A drone's power board, 1.6 mm thick, stands over a 2 mm metal plate on four supports at the corners of a 45 mm square. Design the support; we use 240 a year.

M3 x 14 screws enter from under the plate. The board has 3.2 mm holes and is held by a lock nut, 4 mm high, on top of each screw. Once the aircraft is built, a battery tray covers the screw heads, so the board must come off from above without anyone holding the screws.

Solder tails reach 1 mm below the board and carry battery voltage, 25.2 V at most. Keep at least 3 mm of air between them and the plate. The rotors shake everything, but the load is only the board and its plugs.

The catch is the hidden screw head: with a plain tube, the screw would turn with its nut. So the spacer is itself threaded M3 right through. Tightened down on the plate, it locks the screw as a stud, and the board, once its leads are free, lifts off after its four nuts are undone from above.

Length is 5 mm. Less the 1 mm solder tails, that leaves 4 mm of air. Plate, spacer and board add up to 8.6 mm, so a 14 mm screw still shows 5.4 mm for the 4 mm nut.

At 6 mm diameter there is 1.5 mm of metal round the thread, and a flat ring for the board to rest on. I turn it from 6061 aluminium bar and tap it through: light, and a stronger thread than plastic offers at this length.

The model, in CadQuery:

```python
"""Board spacer. Tapped M3: it locks its screw to the plate as a stud, so the board comes off from above."""

import cadquery as cq

M3 = 3
POST_D = 6
BOARD_POST_L = 5

outside = POST_D
bore = M3
length = BOARD_POST_L

result = cq.Workplane("XY").circle(outside / 2).circle(bore / 2).extrude(length)
```
